- Locks the adjustable upper electrode of a hand-held spot welder on its arm.
- Datum: the flat on the copper arm, 16 mm wide. It runs at least 12 mm each way from the electrode's axis along the arm. Toward the nose it runs out at the arm's end; the other way the arm then steps up 4 mm to its full round, 20 mm in diameter.
- The electrode's M8 × 1.25 stem passes through this part into the arm's thread. Above the stem is a round body, 16 mm in diameter, with a square shoulder. The stem has no thread in the first 2.5 mm below it.
- The shoulder normally stands 6.8 mm off the flat. For thick sheet the user screws the electrode in until it stands at 3.8 mm, then locks it again.
- A normal open-ended spanner must get a good hold, with the electrode in place.
- Carries part of the weld current, up to 7,000 A, and part of the tip force, up to 1,180 N. Spatter flies close by.
- Quantity: 3,000 a year.

A plain nut could be only 3.8 mm high, or it would block the electrode's inner setting. That is little for a spanner. I make the nut 6.8 mm high and counterbore its outer 3 mm to 16.2 mm, so the 16 mm electrode body can sink into it. The skirt gives the spanner full-height flats and keeps most spatter off the thread.

The hexagon is 18 mm across flats. That leaves a wall of 0.9 mm at the middle of each flat, so the spanner should sit well down on the solid part. For that it must come from the arm's nose, and the user's instructions must say so: from the side, one jaw rides on the arm's step, 4 mm up, and the spanner grips only the thin skirt. The corners reach 10.4 mm from the axis and turn freely on the arm's flat.

The thread has three turns. At the inner setting the stem fills only one, but there its shoulder clamps the nut to the arm. The arm's thread shares the tip force.

Brass C360 conducts, does not rust to the stem, and is quickly cut from hexagon bar, faced, counterbored and tapped.

The part in FreeCAD (millimetres):

```python
"""Lock nut."""

import math

import FreeCAD as App
import Part
from FreeCAD import Vector

TIP_D = 16
STEM_D = 8
LOCK_NUT_FLATS, LOCK_NUT_H = 18, 6.8
SET_BACK, SKIRT_BORE = 3, TIP_D + 0.2  # the electrode can be screwed so far into its lock nut


def nut(d, flats, height):
    r = flats / math.cos(math.pi / 6) / 2
    corners = [
        Vector(r * math.cos(i * math.pi / 3), r * math.sin(i * math.pi / 3), 0)
        for i in range(6)
    ]
    outline = Part.makePolygon(corners + corners[:1])
    hexagon = Part.Face(outline).extrude(Vector(0, 0, height))
    blank = Part.makeCylinder(flats * 0.58, height)
    rims = [e for e in blank.Edges if isinstance(e.Curve, Part.Circle)]
    blank = blank.makeChamfer(flats * 0.07, rims)
    return blank.common(hexagon).cut(Part.makeCylinder(d / 2, height))


skirted = nut(STEM_D, LOCK_NUT_FLATS, LOCK_NUT_H).cut(
    Part.makeCylinder(SKIRT_BORE / 2, SET_BACK, Vector(0, 0, LOCK_NUT_H - SET_BACK))
)

result = skirted.removeSplitter()
Part.show(result)
```
